Under the sloping roof of a firewood rack, a level beam joins two posts whose faces are 1,375 mm apart and holds up the roof's two rafters. It lies on a bracket at each post, 25 mm wide, with 7 mm upright holes 20 and 75 mm from the post; the rafters cross it 237.75 mm each side of its middle on a slope of 12.5 degrees, their undersides 27.3 mm above the brackets at the beam's centreline. Snow presses each rafter down with 113 N, a push on the rack puts 70 N m into a corner, and the yearly need is 40,000, all for outdoor use.

Two rafters, each 450 mm from a post, bend the beam by 113 N x 0.45 m = 51 N m if the ends are taken as free. A 25 mm square steel tube with a 1.5 mm wall has a section modulus of about 990 mm³, so the stress is 51 MPa and the sag about 4 mm. At a corner the 70 N m meets a section with a 7 mm hole through it and gives 92 MPa, still well under the 235 MPa yield of S235.

The height also suits the slope. A rafter that passes 27.3 mm up at the centreline comes down on the tube's rounded downhill edge, so it needs no seat.

The ends are plain, because the brackets make the joint. Sawing to 1,375 mm, four holes through top and bottom and a powder coat complete it.

The part in CadQuery (millimetres):

```python
"""Top beam, drawn on end: z runs along it from one post's face, on the tube's axis, and y is up in the rack."""

import cadquery as cq

TUBE, TUBE_R = 25, 2.5
WALL = 1.5  # bears a through bolt tightened to 3 N m
LENGTH = 1400
BOLT_HOLE = 7  # clearance for M6
RAIL_LEG_HOLES = (20, 75)
BEAM_L = LENGTH - TUBE

BEAM_HOLES = [(0, z) for h in RAIL_LEG_HOLES for z in (h, BEAM_L - h)]

bore = (
    cq.Workplane("XY")
    .rect(TUBE - 2 * WALL, TUBE - 2 * WALL)
    .extrude(BEAM_L)
    .edges("|Z")
    .fillet(TUBE_R - WALL)
)

bolt_holes = (
    cq.Workplane("XZ")
    .pushPoints(BEAM_HOLES)
    .circle(BOLT_HOLE / 2)
    .extrude(TUBE, both=True)
)

tube = (
    cq.Workplane("XY")
    .rect(TUBE, TUBE)
    .extrude(BEAM_L)
    .edges("|Z")
    .fillet(TUBE_R)
    .cut(bore)
    .cut(bolt_holes)
)

result = tube
```
